- Carries a servomotor's rotor, brake and angle sensor, and drives the machine. Datum: the shoulder behind the output end; rearward is positive.
- Output end: 24 k6, from −50 to 0 mm, 8 × 40 mm key, M8 centre thread.
- Seal collar, 30 mm bore: 0 to 8. Front bearing, 30 mm bore: 8 to 24.
- Brake hub, 30 mm bore, 8 × 28 mm key: 24.5 to 70.5; it needs a stop behind it.
- Rotor core with end plates, 34 mm bore, one 5 mm key: 93 to 261; held both ways.
- Rear bearing, 25 mm bore: 305 to 320.
- Sensor, 12 mm bore, 3 mm key: 332 to 351, clamped by an M5 screw against an 11 mm sleeve in front of it.
- 81 Nm peak; speed up to 2,000 rpm; 650 N across the output end's middle, 125 N along it.
- 1,200 a year.

Everything here must run true to one axis, so I make it one piece of C45, 400.5 mm long, with all seats ground between the same centres. The bar is longer than our lathe takes, so the ends are circle-milled first.

The 34 mm core seat is the largest, and diameters step down from it both ways, so each part slides on from its own end. Its front edge at 70.5 mm is the brake hub's stop. Two circlip grooves, 32.3 mm at the root, hold the core and its plates. The rear one leaves 0.5 mm for a long stack.

The output keyway leaves a 20 mm round inside the 24 mm end: 81 Nm gives 52 MPa of shear, modest for C45. All four keyways lie in one line, so they are milled without turning the bar. The tail stops 0.5 mm inside the sensor, so its screw clamps the sensor and not the shaft.

The model, in CadQuery:

```python
"""Shaft."""

import math
import cadquery as cq

LEAD_IN = 0.5
PITCH = {2.5: 0.45, 3: 0.5, 4: 0.7, 5: 0.8, 8: 1.25}
TAP_DRILL = {2.5: 2.05, 3: 2.5, 4: 3.3, 5: 4.2, 8: 6.8}
RUN_OUT = 3  # pitches drilled past a blind thread
FLANGE_T = 15
HOUSING_L = 298
REAR_Z = FLANGE_T + HOUSING_L
RESOLVER_SEAT = 35
CORE_L = 156
CORE_Z = 99
YOKE_BORE = 34
BALANCE_T = 6
CLIP_D, CLIP_T, CLIP_GROOVE_D, CLIP_GROOVE_W, CLIP_LAND = 39, 1.5, 32.3, 1.6, 3  # DIN 471
CLIP_GROOVES = CORE_Z - BALANCE_T - CLIP_T, CORE_Z + CORE_L + BALANCE_T + 0.5  # the stack bears on the front clip; the rear one clears the longest stack
YOKE_SEAT_TO = CLIP_GROOVES[1] + CLIP_GROOVE_W + CLIP_LAND
FRONT_BEARING, REAR_BEARING = (30, 40.3, 62, 16), (25, 33.6, 52, 15)
FRONT_BEARING_Z, REAR_BEARING_Z, K5 = 8, 305, 0.01
SHIM_T = 0.5
SHIM_Z = FRONT_BEARING_Z + FRONT_BEARING[3]
HUB_Z = SHIM_Z + SHIM_T
WAVE_Z = REAR_BEARING_Z + REAR_BEARING[3]
HUB_L = 46
RESOLVER_FLANGE_T = 3
RESOLVER_L = 19
RESOLVER_BORE = 12
SLIP = 0.03
RESOLVER_END_Z = REAR_Z + RESOLVER_SEAT + RESOLVER_FLANGE_T
RESOLVER_Z = RESOLVER_END_Z - RESOLVER_L
SPACER_Z = WAVE_Z + 1
END_D, END_L, END_M, END_THREAD, END_CENTRE_D = 24, 50, 8, 19, 12
TAIL_D, TAIL_M, TAIL_THREAD, TAIL_CENTRE_D, SHAFT_EDGE = 31, 5, 16, 8.1, 0.3
TAIL_END_Z = RESOLVER_END_Z - 0.5  # inside the resolver's rotor, so that the tail screw clamps it
KEYS = {8: (7, 4, 3.3), 5: (5, 3, 2.3), 3: (3, 1.8, 1.4)}  # width: height, depth in the shaft, depth in the hub
KEY_PRESS = 0.03
OUTPUT_KEY, HUB_KEY = (END_D, -END_L / 2, 8, 40), (FRONT_BEARING[0], 46, 8, 28)
CORE_KEY, RESOLVER_KEY = (YOKE_BORE, CORE_Z + CORE_L / 2, 5, 166), (RESOLVER_BORE, RESOLVER_Z + 8, 3, 12)


def slope(angle):
    return math.tan(math.radians(angle))


def contour(*corners):
    """The closed half section of a turned piece as (diameter, z), with its chamfers cut."""
    points = []
    for before, (d, z, *size), after in zip(corners[-1:] + corners[:-1], corners, corners[1:] + corners[:1]):
        for other in (before, after) if size else ():
            share = size[0] / math.hypot((other[0] - d) / 2, other[1] - z)
            points.append((d + (other[0] - d) * share, z + (other[1] - z) * share))
        if not size:
            points.append((d, z))
    return points


def turned(points):
    """The solid turned about Z from a half section of (diameter, z)."""
    return cq.Workplane("XZ").polyline([(d / 2, z) for d, z in points]).close().revolve(360, (0, 0, 0), (0, 1, 0))


def ring(d, bore, z0, z1):
    return turned([(bore, z0), (d, z0), (d, z1), (bore, z1)])


def tapped(m, depth, centre):
    """A blind thread in its drilled and centred hole, down from z = 0."""
    core, floor = TAP_DRILL[m], depth + RUN_OUT * PITCH[m]
    return turned([(0, 0), (centre, 0), (m, -(centre - m) / 2 / slope(30)), (m, -depth),
                   (core, -depth), (core, -floor), (0, -floor - 0.3 * core)])


JOURNAL_D, YOKE_SEAT_D = FRONT_BEARING[0] + K5, YOKE_BORE - SLIP
SHAFT = contour((0, -END_L), (END_D + K5, -END_L, 2 * LEAD_IN), (END_D + K5, 0), (JOURNAL_D, 0, SHAFT_EDGE), (JOURNAL_D, HUB_Z + HUB_L),
                (YOKE_SEAT_D, HUB_Z + HUB_L, SHAFT_EDGE), (YOKE_SEAT_D, YOKE_SEAT_TO, SHAFT_EDGE), (TAIL_D, YOKE_SEAT_TO), (TAIL_D, REAR_BEARING_Z, SHAFT_EDGE),
                (REAR_BEARING[0] + K5, REAR_BEARING_Z), (REAR_BEARING[0] + K5, SPACER_Z, SHAFT_EDGE), (RESOLVER_BORE - SLIP, SPACER_Z),
                (RESOLVER_BORE - SLIP, TAIL_END_Z, LEAD_IN), (0, TAIL_END_Z))
KEYWAYS = [OUTPUT_KEY, HUB_KEY, CORE_KEY, RESOLVER_KEY]


def key_seat(key):
    """The floor of a keyway in the top of the shaft."""
    d, z, width, length = key
    return cq.Plane(origin=(0, d / 2 - KEYS[width][1], z), xDir=(0, 0, 1), normal=(0, 1, 0))


shaft = turned(SHAFT)
for z in CLIP_GROOVES:
    shaft = shaft.cut(ring(CLIP_D, CLIP_GROOVE_D, z, z + CLIP_GROOVE_W))

end_hole = tapped(END_M, END_THREAD, END_CENTRE_D).rotate((0, 0, 0), (1, 0, 0), 180).translate((0, 0, -END_L))
tail_hole = tapped(TAIL_M, TAIL_THREAD, TAIL_CENTRE_D).translate((0, 0, TAIL_END_Z))
shaft = shaft.cut(end_hole).cut(tail_hole)

for key in KEYWAYS:
    d, z, width, length = key
    shaft = shaft.cut(cq.Workplane(key_seat(key)).slot2D(length, width - KEY_PRESS).extrude(width))

result = shaft
```
